This part closes either long side of a spraying drone's centre frame; 600 are needed a year. Take x from its middle, y inward from its outer face and z up from the tank's seats under it: a hinge bracket outside and two beam ends inside clamp it with M5 at x ±66, z 16 and 66, leads pass 28 mm seals at x ±29, z 60, and the tank hangs on M5 at x ±30 and ±84, y 28, in 8 mm holes under 15 mm washers. Legs of 20 mm pass at x ±172, y 31, each with four M4 at ±15 by ±11 round it; cable grommets of 20 mm sit at x ±206, y 24; bridges lie under its top at z 81.1 on M4 at x ±110 and ±185, y 13, and stand on press-in M4 nuts at x ±228, y 12, while full thrust hangs 200 N of tank on it, in wet fertiliser spray.

Everything bolts to one upright face or to two level ones, so a channel bent from a single sheet does it. I laser-cut 1.9 mm 5052-H32, which takes the 2.5 mm inside radius cold, and anodise it against the fertiliser.

The foot flange is 50 mm wide at the legs, whose inner screws lie at 42. Between them it narrows to 38, which still holds the tank's washers, whose edges reach 35.5. Each tank screw pulls 50 N, 26 mm from the web. Over 54 mm of flange that is 40 MPa, far below yield. The top flange needs only 20 mm for its single row of screws.

The frame is 470 mm long and 83 high, and its ends slope back towards the top. All holes are symmetrical about the middle, so one part turned half round serves both sides. That leaves one grommet hole in each drone, the front right one, without a cable. Left open, it would let the spray in under the electronics, so I close it with a blind grommet for a 20 mm hole in 2 mm sheet.

CAD program (CadQuery, mm):

```python
"""Side frame, drawn as the right-hand one in its place on the drone: its outer face lies at y = -170, inward is +y, and the tank's seats lie at z = 432."""

import cadquery as cq

FRAME_T = 1.9
BEND_R = 2.5
FRAME_X, FRAME_Y, FRAME_LOW, FRAME_TOP = 235, 170, 432, 515
FRAME_TOP_X, FRAME_SLANT = 196, (455, 506)
FOOT_FLANGE_Y, FOOT_WAIST, TOP_FLANGE_Y = 120, (130, 132), 150  # inner edges of the flanges
BEAM_X = 66
BEAM_BOLT_Z = (448, 498)
WINDOW_Z = 492
PASSAGE_X = 29
PASSAGE_D = 28
GROMMET_AT, GROMMET_D = (206, 146), 20  # the drone's front right hole has no cable and takes a blind grommet
DECK_Z = FRAME_LOW + FRAME_T
BRIDGE_SCREWS = [(x, 157) for x in (110, 185)]
WALL_SCREWS = [(228, 158)]
TANK_SCREWS = [(x, 142) for x in (30, 84)]
TANK_HOLE = 8
LEG_X = 172
LEG_Y = 139
SKID_D = 20
LEG_WAY = SKID_D + 1
SOCKET_SCREWS = [(x, y) for x in (-15, 15) for y in (-11, 11)]
CLEAR = {4: 4.5, 5: 5.5}  # clearance holes
CLINCH_HOLE = {4: 5.4}


def frame_outline():
    """A side frame, seen from the side."""
    half = [(FRAME_X, FRAME_LOW - 20), (FRAME_X, FRAME_SLANT[0]), (FRAME_TOP_X, FRAME_SLANT[1]), (FRAME_TOP_X, FRAME_TOP + 1)]
    return half + [(-x, z) for x, z in half[::-1]]


PASSAGES = [(s * PASSAGE_X, WINDOW_Z) for s in (1, -1)]
BEAM_BOLTS = [(s * BEAM_X, z) for s in (1, -1) for z in BEAM_BOLT_Z]
LEGS = [(LEG_X, LEG_Y)]
LEG_SCREWS = [(LEG_X + x, LEG_Y + y) for x, y in SOCKET_SCREWS]

# the bent sheet
length, depth, height = 2 * (FRAME_X + 1), FRAME_Y - FOOT_FLANGE_Y, FRAME_TOP - FRAME_LOW
low_corner = (True, False, False)
inside = (
    cq.Workplane(origin=(0, -FRAME_Y + FRAME_T, DECK_Z))
    .box(length, depth, height - 2 * FRAME_T, centered=low_corner)
    .edges("|X and <Y")
    .fillet(BEND_R)
)
beyond_top_flange = cq.Workplane(origin=(0, -TOP_FLANGE_Y, FRAME_TOP - 10)).box(length, depth, 20, centered=low_corner)
frame = (
    cq.Workplane(origin=(0, -FRAME_Y, FRAME_LOW))
    .box(length, depth, height, centered=low_corner)
    .edges("|X and <Y")
    .fillet(BEND_R + FRAME_T)
    .cut(inside)
    .cut(beyond_top_flange)
)

frame = frame.intersect(cq.Workplane("XZ").polyline(frame_outline()).close().extrude(200, both=True))

# the foot's waist
x, y = FOOT_WAIST
waist = (
    cq.Workplane(origin=(0, 0, FRAME_LOW))
    .polyline([(-x - 30, 20 - y), (-x, -y), (x, -y), (x + 30, 20 - y)])
    .close()
    .extrude(FRAME_T)
    .edges("|Z and <Y")
    .fillet(20)
)
frame = frame.cut(waist)

# holes in the wall
for places, diameter in ((PASSAGES, PASSAGE_D), (BEAM_BOLTS, CLEAR[5])):
    frame = frame.cut(cq.Workplane("XZ").pushPoints(places).circle(diameter / 2).extrude(FRAME_Y + 10))

# holes in the flanges
for places, diameter, z in (
    (TANK_SCREWS, TANK_HOLE, DECK_Z),
    (LEG_SCREWS, CLEAR[4], DECK_Z),
    (LEGS, LEG_WAY, DECK_Z),
    ([GROMMET_AT], GROMMET_D, DECK_Z),
    (WALL_SCREWS, CLINCH_HOLE[4], DECK_Z),
    (BRIDGE_SCREWS, CLEAR[4], FRAME_TOP),
):
    frame = frame.cut(
        cq.Workplane(origin=(0, 0, z))
        .pushPoints([(s * x, -y) for x, y in places for s in (1, -1)])
        .circle(diameter / 2)
        .extrude(-FRAME_T)
    )

result = frame
```
